- Holds the dust and water box in the rear of a robot vacuum; one thumb frees it.
- Datum: z from the robot's top face toward the floor; x from the centre line; depth rearward from the latch's front face, which runs 0.2 to 0.4 mm behind its guides.
- Pocket in the box: x ±15.2, closed above by a lid from z 8.5 to z 10.2. The lid has a slot 10.6 mm wide and 4.4 mm deep, front to back, which starts 0.1 mm ahead of the datum.
- The box's rear wall, at a depth of about 4 to 6 mm, has a thumb opening, x ±10, down to z 33.
- The robot's shell has its ceiling at z 4 and a rear wall that ends at z 7, its inner face at depth 4.1. The latch must catch behind that wall, and ride under it by itself when the box is pushed in.
- Return spring: 4.2 mm inside, its axis at x 0 and depth 1, bearing at z 32; 1.5 N at rest.
- Travel: 3 mm.
- Load: a gasket pushes the box rearward with 23 N, always.
- Dust and splashes. 100,000 a year.

The latch slides under constant load, so it is moulded in acetal, which runs dry on ABS and creeps little.

A tongue 10 mm wide passes through the lid's slot to z 4.6. It laps the shell's wall by 2.4 mm, and 3 mm of travel frees it with 0.6 mm to spare. Its leading face slopes at 45°, so pushing the box in presses it down.

The 23 N acts about 2.7 mm above the lid, which bends the 10 × 4 mm section with 62 N mm: 2.3 MPa, low enough to bear for years.

Below the tongue is a plate, 29.2 mm wide and 3.2 mm thick. It is wider than the thumb opening, so it can't fall out. A raised thumb pad, 19.2 mm wide, stands in the opening. Its lower edge at z 30 meets the opening's end at z 33 and stops the travel. A stub 3 mm wide keeps the spring in place.

CAD program (OpenSCAD, mm):

```openscad
// Box latch. Lies flat: y is the robot's z, z points to the rear.

$fn = 96;

THIN = 1.5;
DRAFT = 0.6;
CEILING = 4;
BOX_RIM = 10.2;
BAY_TOP = 7;
DRY_X = 15.2;
LATCH_T = 3.2;
LATCH_SPRING_START = 32;

t = LATCH_T;
low = LATCH_SPRING_START;
eps = 0.01;

module rect(x0, x1, y0, y1, r) {
    translate([x0 + r, y0 + r])
        offset(r = r)
            square([x1 - x0 - 2 * r, y1 - y0 - 2 * r]);
}

module slab(start, end) {
    translate([0, 0, start])
        linear_extrude(end - start)
            children();
}

// A rounded rectangle at start, extruded down to end; its sides lean in on the way.
module drafted(x0, x1, y0, y1, r, start, end, angle = DRAFT) {
    depth = start - end;
    hull()
        for (x = [x0 + r, x1 - r], y = [y0 + r, y1 - r])
            translate([x, y, end])
                cylinder(h = depth, r1 = r - depth * tan(angle), r2 = r);
}

// The hook under the ceiling; its sides are drafted up to t and upright above.
module hook() {
    lean = t * tan(DRAFT);
    intersection() {
        rotate([90, 0, 90])
            linear_extrude(12, center = true)
                polygon([
                    [CEILING + 0.6, t],
                    [CEILING + 0.6, t + 0.8],
                    [BOX_RIM + 1, t + 0.8],
                    [BOX_RIM + 1, 0],
                    [BAY_TOP + 0.8, 0]
                ]);
        translate([0, 20, 0])
            rotate([90, 0, 0])
                linear_extrude(20)
                    polygon([
                        [lean - 5, 0], [5 - lean, 0],
                        [5, t], [5, 5],
                        [-5, 5], [-5, t]
                    ]);
    }
}

difference() {
    union() {
        drafted(0.6 - DRY_X, DRY_X - 0.6, BOX_RIM, low, 1, t, 0);
        hook();
        slab(t - eps, t + 3) rect(-9.6, 9.6, 13, 30, 2);
        slab(0, 2) rect(-1.5, 1.5, low - 1, low + 5, 0.7);
    }
    drafted(-7.8, 7.8, 14.6, 27, 1.5, t + 3 + eps, THIN, 2);
}
```
